In front of a mower's hot engine stands an upside-down U of 20 mm round tube, and this part fills it. The tube's centre lines are 524 mm apart, it rises 186 mm to the centre of its top run, and its corners bend at 45 mm. The bottom is open. The filling keeps twigs and fingers off the exhaust but lets some air through; no 12 mm rod may pass. The tube takes the heavy knocks. It is outdoors all year, and 400 are made.

Inside the tube the opening is 504 mm wide and 176 mm high, with corners of 35 mm. I drew the sheet to that outline less 0.5 mm at each side and at the top, and it sits on the tube's middle; its lower edge stops 4 mm above the tube's ends. Its corners are 34.5 mm, so that the gap stays even round them. A bent tube can easily come out 0.5 mm narrow, and with a gap of only 0.05 mm the sheet wouldn't go in. Now 0.25 mm is still left at each side of such a tube, and the weld bridges the full 0.5 mm.

Since the tube takes the knocks, 1.2 mm of DC01 is enough; it also folds and welds well. Bare it would rust outdoors, so it is painted with the tube after welding. Three edges are held by the tube. The bottom one is free and would flutter and cut hands, so it is folded into a lip about 10 mm deep. The fold stiffens it, but only turns the cut edge to the front, where hands still reach it, so that edge must be deburred as well.

Ninety-six holes of 7 mm let air through in four rows, and a 12 mm rod can't enter. At a pitch of 20 mm, 13 mm of metal stays between them. They open only about 4% of the area, so most air must go round the guard. The laser cuts holes and outline in one run.

The model, in FreeCAD:

```python
"""Guard sheet, lying flat: x runs across the guard, y up it from the tube's open ends, z forward from the tube's middle plane."""

import math
import FreeCAD as App
import Part
from FreeCAD import Vector

RIM_D = 20
RIM_X = 262
RIM_H = 186
RIM_R = 45
SHEET_T = 1.2
SHEET_GAP = 0.5  # to the tube, which may be bent a little narrow; the weld bridges it
HOLE_D, HOLE_PITCH, HOLE_ROWS = 7, 20, ((26, 25), (47, 24), (137, 24), (159, 23))  # height, count
BOX_BEND = 1.5


def folded(x, top, low, lip, t, r):
    """The section of folded sheet: flat from top down to low, then forward to lip; r is the inside radius."""
    y, z = low + t + r, t / 2 + r  # the bend's centre
    c = math.cos(math.radians(45))
    points = [
        Vector(x, y, -t / 2),
        Vector(x, top, -t / 2),
        Vector(x, top, t / 2),
        Vector(x, y, t / 2),
    ]
    lip_points = [
        Vector(x, low + t, z),
        Vector(x, low + t, lip),
        Vector(x, low, lip),
        Vector(x, low, z),
    ]
    inside = Part.Arc(points[-1], Vector(x, y - r * c, z - r * c), lip_points[0])
    outside = Part.Arc(lip_points[-1], Vector(x, y - (r + t) * c, z - (r + t) * c), points[0])
    edges = Part.makePolygon(points).Edges + [inside.toShape()]
    edges += Part.makePolygon(lip_points).Edges + [outside.toShape()]
    return Part.Face(Part.Wire(edges))


half, top = RIM_X - RIM_D / 2 - SHEET_GAP, RIM_H - RIM_D / 2 - SHEET_GAP
sheet = folded(-half, top, 4, 9, SHEET_T, BOX_BEND).extrude(Vector(2 * half, 0, 0))

corner = RIM_R - RIM_D / 2 - SHEET_GAP
corner_edges = [
    e for e in sheet.Edges
    if abs(e.CenterOfMass.x) > half - 0.01 and e.CenterOfMass.y > top - 0.01
]
sheet = sheet.makeFillet(corner, corner_edges)

holes = []
for height, count in HOLE_ROWS:
    for k in range(count):
        x = (k - (count - 1) / 2) * HOLE_PITCH
        holes.append(Part.makeCylinder(HOLE_D / 2, 2 * SHEET_T, Vector(x, height, -SHEET_T)))
sheet = sheet.cut(holes)

result = sheet
Part.show(result)
```
